Foot of a welding robot, 300 a year. Datum: floor level on the turning axis, x rearward, mm.
- Floor: four M16, 300 square.
- Reducer: pilot 135, face z90; six M14 from below at x0/±27, y±38; 10 pin at x−36; M8 grease port at x36, its tube entering at z32.
- Turret: underside z144; 5 wide zero notch at 150°.
- Roller ring: turns on a 150 diameter step at z73. Rims reach down to z41; a 16 cable passes beneath and bows out to radius 141.
- Stop block: foot 40×76×18 at x197, seated at z117, two M10 at y±27.
- Connector plate: 210×114 at x303, from z15; M5 at y0/±98, z22/122.
- Cable clamp: M6 from below at x176, y±56, floor z21.
- Earth stud: M5 at x160, y−76, z60.

Peak tilting moment 2,400 N m, turning moment 1,500. Dust, spatter.

The reducer stands in the middle and the bolts stand outside, with a ring of moving cable between them. So the load goes down a central pedestal, out through the floor and into four feet. The pedestal is a tube about 158 across with a 14 mm wall. At 2,400 N m it sees about 11 MPa. The floor round its foot works harder: as a 20 mm plate from radius 81 to 142 it bends at about 36 MPa if the drum wall holds its rim stiffly, and 50 if it only supports it. Grey iron of grade 200 breaks at about 170 in a wall this thick, so stiffness decides and plain cast iron will do.

The floor is 20 mm thick, as nothing else ties pedestal to feet. Its top at z 23 leaves 2 mm between a 16 mm cable and the rims. The drum wall mainly encloses, and thins to 7 mm at the top.

I cast it upright in sand with 1.5° of draft, 1.2° inside the drum wall, and two cores, one under the pedestal and one for the connector room. The drum clears the ground by 3 mm, so only the four bolt pads are milled to sit on the floor. The stop block sinks into an 18 mm pocket, so its screws take no shear.

The model, in CadQuery:

```python
"""Base."""

import math
import cadquery as cq

DRAFT = math.tan(math.radians(1.5))
STOCK = 3  # on machined faces of castings
PRINT = 30  # length of core prints
LEAD_IN = 0.5
DOWEL_PLAY = 0.03  # in the link; the pin is tight in the reducer
PITCH = {3: 0.5, 4: 0.7, 5: 0.8, 6: 1, 8: 1.25, 10: 1.5, 12: 1.75, 14: 2, 16: 2}  # ISO 261
TAP_DRILL = {3: 2.5, 4: 3.3, 5: 4.2, 6: 5, 8: 6.8, 10: 8.5, 12: 10.2}
CLEARANCE = {3: 3.4, 4: 4.5, 5: 5.5, 6: 6.6, 8: 9, 10: 11, 12: 13.5, 14: 15.5}  # ISO 273
COUNTERBORE = {3: 6.5, 4: 8, 5: 10, 6: 11, 8: 15, 10: 18, 14: 24}


def polar(radius, angle, centre=(0, 0)):
    return (centre[0] + radius * math.cos(math.radians(angle)), centre[1] + radius * math.sin(math.radians(angle)))


def ring(pcd, count, start=0):
    return [polar(pcd / 2, start + 360 * k / count) for k in range(count)]


def grid(us, vs):
    return [(u, v) for u in us for v in vs]


def corners(points):
    """An anticlockwise convex polygon (u, v, corner radius) as the circles that it runs round."""
    circles = []
    for before, (u, v, r), after in zip(points[-1:] + points, points, points[1:] + points[:1]):
        corner = cq.Vector(u, v)
        a, b = (cq.Vector(*before[:2]) - corner).normalized(), (cq.Vector(*after[:2]) - corner).normalized()
        centre = corner + (a + b) * (r / abs(a.cross(b).z))
        circles.append((centre.x, centre.y, r))
    return circles


def oblong(u0, u1, v0, v1, r):
    return corners([(u0, v0, r), (u1, v0, r), (u1, v1, r), (u0, v1, r)])


def arcs(circles, inset=0):
    """Start, middle and end of each arc of the outline that runs anticlockwise round the circles."""
    circles = [(u, v, r - inset) for u, v, r in circles]
    normals = []
    for (u0, v0, r0), (u1, v1, r1) in zip(circles, circles[1:] + circles[:1]):
        normals.append(math.degrees(math.atan2(v1 - v0, u1 - u0) - math.acos((r0 - r1) / math.hypot(u1 - u0, v1 - v0))))
    runs = []
    for (u, v, r), enter, leave in zip(circles, normals[-1:] + normals, normals):
        swept = (leave - enter) % 360
        runs.append([polar(r, enter + swept * share, (u, v)) for share in (0, 0.5, 1)])
    return runs


def outline(plane, circles, inset=0):
    """The closed outline round the circles, drawn on a workplane."""
    (start, middle, end), *others = arcs(circles, inset)
    wire = plane.moveTo(*start).threePointArc(middle, end)
    for start, middle, end in others:
        wire = wire.lineTo(*start).threePointArc(middle, end)
    return wire.close()


def tapered(circles, levels):
    """The outline, lofted straight through (level, inset) pairs."""
    sections = [outline(cq.Workplane("XY", origin=(0, 0, level)), circles, inset).val() for level, inset in levels]
    return cq.Workplane(obj=cq.Solid.makeLoft(sections, True))


def drafted(circles, start, parting, end, inset=0):
    """The outline at the parting, with draft toward both ends."""
    return tapered(circles, [(level, inset + DRAFT * abs(level - parting)) for level in dict.fromkeys((start, parting, end))])


def turned(points):
    """A profile of (radius, level) or (radius, level, fillet), revolved about the z axis."""
    section = cq.Sketch().polygon([p[:2] for p in points + points[:1]])
    for r, level, size in [p for p in points if len(p) == 3]:
        section = section.vertices(cq.selectors.NearestToPointSelector((r, level, 0))).fillet(size).reset()
    return cq.Workplane("XZ").placeSketch(section).revolve(360, (0, 0, 0), (0, 1, 0))


def bores(way, level, spots, d, depth):
    """Like holes that open toward way, from a face at that level."""
    out = 1 if way[0] == "+" else -1
    plane = cq.Workplane({"X": "YZ", "Z": "XY"}[way[1]]).workplane(offset=level + out * (STOCK + 1))
    return plane.pushPoints(spots).circle(d / 2).extrude(-out * (depth + STOCK + 1))


def tapped(level, spots, d, depth):
    """Like blind threads that open toward +X, from a face at that level."""
    core, bottom = TAP_DRILL[d] / 2, -depth - 3 * PITCH[d]
    tool = turned([(0, bottom - 0.6 * core), (core, bottom), (core, -depth), (d / 2, -depth), (d / 2, STOCK + 1), (0, STOCK + 1)])
    tool = tool.rotate((0, 0, 0), (0, 1, 0), 90)
    return cq.Workplane("XY").newObject([tool.translate((level, y, z)).val() for y, z in spots])


NOTCH = (5, 4)  # width, depth


def notch(level, angle, inner, rim):
    """Zero notch in the rim of a face that looks up. At a joint's zero a gauge key fits the notches of both links"""
    length = rim + 1.5 * NOTCH[0] - inner
    plane = cq.Workplane("XY", origin=(0, 0, level + 1))
    return plane.pushPoints([polar(inner + length / 2, angle)]).slot2D(length, NOTCH[0], angle).extrude(-NOTCH[1] - 1)


class RV60:
    """Two-stage cycloidal reducer."""

    output = 135
    bolt = 14
    bolts = grid((-38, 38), (-27, 0, 27))  # two groups of three
    dowel = 10


GREASE_SPOT, DOWEL_SPOT = (0, -36), (0, 36)  # in a cycloidal reducer's output
DOWEL_DEPTH = 10
DRUM_R = 155
BASE_HEIGHT = 140
BASE_WALL = 7
BASE_FLOOR = 20  # carries the whole tilting moment from the pedestal to the feet
BASE_PARTING = 12
BASE_RELIEF = 3  # the drum clears the floor
ANCHOR_SQUARE = 300  # four M16 floor bolts
FOOT_REACH = 240
FOOT_HEIGHT = 22
FOOT = corners([(130, -48, 5), (FOOT_REACH, -33, 16), (FOOT_REACH, 33, 16), (130, 48, 5)])
FOOT_RIB = corners([(135, 10, 2), (236, 10, 2), (214, 26, 4), (135, 58, 2)])
FOOT_RIB_SIDE = 30
FRONT_PAD = oblong(-DRUM_R - 7, -DRUM_R + 15, -24, 24, 4)
BOX_FRONT = 160  # inside
BOX_END = 303
BOX_HALF = 108
BOX_TOP = 132
PEDESTAL_R = 80
DECK = 90  # the J1 reducer stands on it
DECK_UNDER = 72
STOP_X = 197
STOP_FOOT = (40, 76, 18)  # sunk in the box's roof, so that the blow doesn't shear its screws
STOP_PAD = BOX_TOP + 3
STOP_SEAT = STOP_PAD - STOP_FOOT[2]
STOP_BOSS = 100  # underside of the roof there
STOP_SPOTS = [(0, -27), (0, 27)]
STOP_POCKET = oblong(STOP_X - STOP_FOOT[0] / 2, STOP_X + STOP_FOOT[0] / 2, -STOP_FOOT[1] / 2, STOP_FOOT[1] / 2, 7)
J1_ZERO = 150  # where its notches lie
J1_BOLTS = [(v, u) for u, v in RV60.bolts]  # the reducer is turned so that its grease port lies toward the connector box
J1_NIPPLE = [(-GREASE_SPOT[1], 0)]  # under the deck; a tube brings the grease from the connector plate
GREASE_LEVEL = 32  # where that tube passes the pedestal's wall, under the rollers
CARRIER_SEAT = (150, 73)  # diameter and level of the step on which the loop carrier turns
BOX_FLOOR = BASE_PARTING + 9
RING_FLOOR = BASE_RELIEF + BASE_FLOOR
ANCHOR_X, ANCHOR_SCREWS = 176, (-56, 56)  # of the clamp that holds the harness on the box's floor
ANCHOR_SPOTS = grid(*[(-ANCHOR_SQUARE / 2, ANCHOR_SQUARE / 2)] * 2)
CLAMPING_SPOTS = ring(352, 4, 45)  # location holes in the feet
PLATE_SPOTS = grid((-98, 0, 98), (22, 122))
EARTH_SPOT = (-76, 60)
PILOT_R = RV60.output / 2
BASE_HOLES = dict(
    anchor_seats=bores("+Z", FOOT_HEIGHT, ANCHOR_SPOTS, 34, 2),
    anchors=bores("+Z", FOOT_HEIGHT - 2, ANCHOR_SPOTS, 18, FOOT_HEIGHT - 2),
    location=bores("+Z", FOOT_HEIGHT, CLAMPING_SPOTS, 8, FOOT_HEIGHT - BASE_RELIEF),
    # H7, with a lead-in
    pilot=turned([(0, DECK), (PILOT_R, DECK), (PILOT_R, DECK + 5 - LEAD_IN), (PILOT_R + LEAD_IN, DECK + 5), (PILOT_R + LEAD_IN, DECK + 6 + STOCK), (0, DECK + 6 + STOCK)]),
    bolt_seats=bores("-Z", DECK_UNDER, J1_BOLTS, COUNTERBORE[RV60.bolt], 3),
    bolts=bores("+Z", DECK, J1_BOLTS, CLEARANCE[RV60.bolt], DECK - DECK_UNDER - 3),
    grease=bores("-Z", DECK_UNDER, J1_NIPPLE, 8, DECK - DECK_UNDER),
    grease_way=bores("+X", PEDESTAL_R + 4, [(0, GREASE_LEVEL)], 8, 20),
    clamp=bores("-Z", BASE_PARTING, [(ANCHOR_X, y) for y in ANCHOR_SCREWS], CLEARANCE[6], BOX_FLOOR - BASE_PARTING),
    dowel=bores("+Z", DECK, [(-DOWEL_SPOT[1], 0)], RV60.dowel + DOWEL_PLAY, DOWEL_DEPTH + 0.5),
    zero=notch(BASE_HEIGHT, J1_ZERO, DRUM_R - 16, DRUM_R),
    stop=bores("+Z", STOP_SEAT, [(STOP_X + u, v) for u, v in STOP_SPOTS], 10, STOP_SEAT - STOP_BOSS),
    plate=tapped(BOX_END, PLATE_SPOTS, 5, 10),
    earth=tapped(BOX_FRONT, [EARTH_SPOT], 5, 10),
)


def base_outside():
    top = BASE_HEIGHT + STOCK
    rim = DRUM_R - DRAFT * (top - BASE_PARTING)

    foot = drafted(FOOT, BASE_RELIEF + 1, BASE_PARTING, FOOT_HEIGHT).faces(">Z").edges().fillet(3)
    for side in (-1, 1):
        y = side * FOOT_RIB_SIDE
        rib = outline(cq.Workplane("XZ", origin=(0, y, 0)), FOOT_RIB).extrude(8, both=True)
        foot = foot.union(rib.intersect(tapered(oblong(125, 220, y - 6, y + 6, 5), [(14, 0), (60, 2.5)])))
    boss = turned([(0, -STOCK), (23, -STOCK), (25, BASE_RELIEF + 2), (0, BASE_RELIEF + 2)])
    foot = foot.union(boss.translate((ANCHOR_SQUARE / math.sqrt(2), 0, 0)))

    box = (
        drafted(oblong(100, BOX_END + 2 + DRAFT * BOX_TOP, -BOX_HALF - 2, BOX_HALF + 2, 9), BASE_PARTING, BASE_PARTING, BOX_TOP)
        .faces(">Z")
        .edges()
        .fillet(4)
        .union(drafted(STOP_POCKET, BOX_TOP - 2, BOX_TOP - 2, STOP_PAD + STOCK, -8))
    )

    base = turned([(0, BASE_RELIEF), (DRUM_R - 0.3, BASE_RELIEF, 2), (DRUM_R, BASE_PARTING), (rim, top), (0, top)]).union(box)
    for angle in (45, 135, 225, 315):
        base = base.union(foot.rotate((0, 0, 0), (0, 0, 1), angle))
    base = base.union(drafted(FRONT_PAD, BASE_RELIEF + 1, BASE_PARTING, FOOT_HEIGHT + 4))
    # the ring in which the harness loops, round the pedestal
    loop = turned(
        [
            (0, top),
            (0, DECK + STOCK),
            (RV60.output / 2 - 4, DECK + STOCK),
            (RV60.output / 2 - 3, DECK + 5 + STOCK),
            (PEDESTAL_R - 2, DECK + 5 + STOCK),
            (PEDESTAL_R + 1, RING_FLOOR, 12),
            (rim - BASE_WALL - 2.5, RING_FLOOR, 6),
            (rim - BASE_WALL, top),
        ]
    )
    return base.cut(loop)


def base_cores():
    hollow = turned([(0, -PRINT), (PEDESTAL_R - 11, -PRINT), (PEDESTAL_R - 15, DECK_UNDER, 6), (0, DECK_UNDER)])
    room = outline(cq.Workplane("YZ", origin=(BOX_FRONT, 0, 0)), oblong(-BOX_HALF + 9, BOX_HALF - 9, BOX_FLOOR, BOX_TOP - 11, 8)).extrude(BOX_END - 16 - BOX_FRONT)
    mouth = outline(cq.Workplane("YZ", origin=(200, 0, 0)), oblong(-BOX_HALF + 17, BOX_HALF - 17, BASE_PARTING + 17, BOX_TOP - 17, 10)).extrude(BOX_END + 2 * PRINT - 200)
    passage = outline(cq.Workplane("YZ", origin=(105, 0, 0)), oblong(-66, 66, RING_FLOOR, STOP_BOSS, 8)).extrude(200 - 105)
    boss = outline(cq.Workplane("XY", origin=(0, 0, STOP_BOSS)), oblong(BOX_FRONT - 20, STOP_X + 34, -52, 52, 10)).extrude(BOX_TOP - STOP_BOSS)
    return [hollow, room.union(mouth).union(passage).cut(boss)]


base = base_outside()
for core in base_cores():
    base = base.cut(core)

base = (
    base.cut(cq.Workplane("XY").rect(700, 700).extrude(-10))
    .cut(cq.Workplane("XY", origin=(0, 0, BASE_HEIGHT)).circle(DRUM_R + 5).extrude(10))
    .cut(cq.Workplane("XY", origin=(0, 0, DECK + 5)).circle(PEDESTAL_R + 5).extrude(10))
    .cut(turned([(CARRIER_SEAT[0] / 2, CARRIER_SEAT[1]), (PEDESTAL_R + 5, CARRIER_SEAT[1]), (PEDESTAL_R + 5, DECK + 6), (CARRIER_SEAT[0] / 2, DECK + 6)]))
    .cut(outline(cq.Workplane("XY", origin=(0, 0, STOP_PAD)), STOP_POCKET, -12).extrude(10))
    .cut(outline(cq.Workplane("XY", origin=(0, 0, STOP_SEAT)), STOP_POCKET).extrude(STOP_PAD - STOP_SEAT))
    .cut(cq.Workplane("YZ", origin=(BOX_END, 0, 0)).rect(240, 300).extrude(20))
)
for holes in BASE_HOLES.values():
    base = base.cut(holes)

result = base
```
